An infrared sensor tells a robot's gripper that a pipe has arrived. Its small board needs an enclosure on the outside of the gripper's side plate. One a year; indoor, with dust and knocks.

Positions in mm from the centre of a 22 window in the plate, (u rearward, v up):

- Plate 6.35 thick, with 3.4 holes at (-23, 18) and (23, -18).
- Board 36 × 36 × 1.6, holes 3.2 at (-14, -14) and (14, 14). Its sensor side faces the window, 7.4 from the plate.
- The board's lead, 3 thick, comes from above.
- On the side away from the plate sits the foot of a cable clip, 3 thick, with 3.4 holes at (±19, 0). The cables tug at it when the gripper tilts.

For a single enclosure with inside bosses, printing in PETG needs no tooling. The box is a cup, 56 × 46 × 32 mm with 2 mm walls, whose open rim lies on the plate. The plate serves as its lid.

Printed floor down it needs no support. The lead's opening, 12 mm wide, is cut in from the rim for the same reason: it has no roof to bridge.

Two bosses, 7 mm across and 21 mm high, hold the board. With the floor they put its underside at 23 mm, so its sensor side stands 32 − 24.6 = 7.4 mm from the plate.

Two more bosses take the cable clip's screws, because the 2 mm floor alone would give them too little thread. Solid pads in two corners take the screws that come through the plate. All pilots are 2.3 mm, for 2.9 mm tapping screws.

The part in CadQuery (millimetres):

```python
"""Sensor box. A cup with its floor on z = 0; its rim lies on the gripper's side plate."""

import cadquery as cq


def pair(distance):
    return -distance, distance


def grid(us, vs):
    return [(u, v) for u in us for v in vs]


PILOT_29 = 2.3
SENSOR_BOX = (56, 46, 32)
SENSOR_WALL = 2
SENSOR_BOSS = 21
SENSOR_BOX_SCREWS = [(-23, 18), (23, -18)]
BOARD_HOLES = [(-14, -14), (14, 14)]
SLEEVE_SCREWS = 38

w, h, depth = SENSOR_BOX
floor = cq.Workplane("XY", origin=(0, 0, SENSOR_WALL))
rim = cq.Workplane("XY", origin=(0, 0, depth))
bosses = BOARD_HOLES + grid(pair(SLEEVE_SCREWS / 2), [0])

posts = (
    floor.pushPoints([(u * 1.09, v * 1.11) for u, v in SENSOR_BOX_SCREWS])
    .rect(11, 11)
    .extrude(depth)
    .edges("|Z")
    .fillet(3)
)
cavity = (
    floor.rect(w - 2 * SENSOR_WALL, h - 2 * SENSOR_WALL)
    .extrude(depth)
    .edges("|Z")
    .fillet(2)
    .cut(posts)
)

result = (
    cq.Workplane("XY")
    .rect(w, h)
    .extrude(depth)
    .edges("|Z")
    .fillet(4)
    .cut(cavity)
    .union(cq.Workplane("XY").pushPoints(bosses).circle(3.5).extrude(SENSOR_WALL + SENSOR_BOSS))
    .copyWorkplane(rim)
    .pushPoints(bosses)
    .hole(PILOT_29)
    .copyWorkplane(rim)
    .pushPoints(SENSOR_BOX_SCREWS)
    .hole(PILOT_29, 12)
    # way in for the leads
    .cut(rim.center(0, h / 2).rect(12, 3 * SENSOR_WALL).extrude(-14))
)
```
